- Holds a shoulder servo in a small robot's torso, and one end of two bars that carry the removable lid.
- Datum: underside of the floor plate, on the shaft's line; y to the rear, z up.
- Floor plate: 3 mm thick, with an edge notch 20.3 mm long and 3 mm deep.
- A side wall lies flat against the outer face.
- The servo's case passes through, tilted 7°. At the mount it fills 12.5 mm across and z = 3.6 to 28.1. A 2 mm lead leaves its upper end, and the servo must slide out with it.
- Two stacked bars, each 3 mm thick and 14 mm wide, are centred at y = 10, the lower one from z = 36.25. Their end notches are 6.3 mm wide and 3 mm deep. The lid lies on top at z = 42.25.
- Load: 0.15 N m from the stalled servo.
- Twenty a year, for left and right.

The notches in floor and bars are 3 mm deep, so I cut the mount from 3 mm plywood by laser. A 20 mm tenon sets it upright in the floor.

The window is 12.8 × 24.8 mm, 0.3 mm over the case each way, and takes the servo's torque on its long sides: 150 N mm over 24 mm is about 6 N at each end. The strips beside it are 10.6 mm wide. A 4.5 mm wide pass above the window lets the lead out with the servo.

The body is 34 mm wide, so it reaches y = 17 and supports the bars on both sides of the peg. One peg, 6 mm wide, locates both bars. It is 5.5 mm high in a 6 mm stack, so it never lifts the lid, and its 1 mm chamfers guide the upper bar on.

The window allows for the tilt by its length alone, so the same flat part serves both sides.

CAD program (CadQuery, mm):

```python
"""Shoulder mount, drawn flat: x is to the rear and y is up from the floor plate's underside (the brief's y and z)."""

import math
import cadquery as cq

SERVO_L = 24
SERVO_W = 12.5
SERVO_NEAR = SERVO_W / 2
SERVO_FAR = SERVO_L - SERVO_NEAR
SERVO_MID = SERVO_L / 2 - SERVO_NEAR
TAB_Z = 16.5
TAB_L = 34
HORN_TOP = 32
FOOT_T = 2
ANKLE_Z = FOOT_T + SERVO_W / 2
LINK_UP = 24
HIP_Z = ANKLE_Z + LINK_UP
TORSO_W, TORSO_H, TORSO_Z = 72, 50, 60
WALL = 3  # thickness of the side wall
LID_T = 3.5
WALL_H = TORSO_H - LID_T
LID_Z = TORSO_Z + WALL_H
INNER_X = TORSO_W / 2 - WALL
LEAD_PASS = (4.5, 2.5)  # over each shoulder window, so that the servo slides out with its lead
PLY = 3
PLATE_Z = HIP_Z + HORN_TOP
DECK_Z = PLATE_Z + PLY
MOUNT_W, TENON_W, PLY_PLAY = 34, 20, 0.3
BAR_Y = 10
BAR_Z = LID_Z - 2 * PLY
PEG_W, PEG_H, PEG_LEAD_IN = 6, 5.5, 1
CANT = 7  # both shoulder shafts point this far below the horizontal, with the lower tab on the wall
SHOULDER_Z = 87
SHOULDER_X = TORSO_W / 2 + (SERVO_MID + TAB_L / 2) * math.sin(math.radians(CANT)) - TAB_Z * math.cos(math.radians(CANT))
UPWARD = (True, False, False)


def servo_window(inner, outer):
    """Middle height and length of the window that the canted shoulder servo needs in a wall from inner to outer, both measured sideways from the robot's middle."""
    slope, stretch = math.tan(math.radians(CANT)), 1 / math.cos(math.radians(CANT))
    top = SHOULDER_Z - (inner - SHOULDER_X) * slope + SERVO_NEAR * stretch
    bottom = SHOULDER_Z - (outer - SHOULDER_X) * slope - SERVO_FAR * stretch
    return (top + bottom) / 2, top - bottom


def servo_cutout(inner, outer, play=0):
    """The servo's window with the pass for its lead; y is the height over the ground on which the robot stands."""
    middle, length = servo_window(inner, outer)
    window = cq.Workplane("XY", origin=(0, middle, 0)).rect(SERVO_W + play, length + play).extrude(PLY)
    lead_pass = cq.Workplane("XY", origin=(0, middle + length / 2, 0)).box(*LEAD_PASS, PLY, centered=UPWARD)
    return window.union(lead_pass)


cutout = servo_cutout(INNER_X - PLY, INNER_X, PLY_PLAY)
peg = (
    cq.Workplane("XY", origin=(BAR_Y, BAR_Z - PLATE_Z, 0))
    .box(PEG_W, PEG_H, PLY, centered=UPWARD)
    .edges("|Z and >Y")
    .chamfer(PEG_LEAD_IN)
)
mount = (
    cq.Workplane("XY")
    .box(TENON_W, PLY, PLY, centered=UPWARD)
    .union(cq.Workplane("XY", origin=(0, PLY, 0)).box(MOUNT_W, BAR_Z - DECK_Z, PLY, centered=UPWARD))
    .union(peg)
    .cut(cutout.translate((0, -PLATE_Z, 0)))
)

result = mount
```
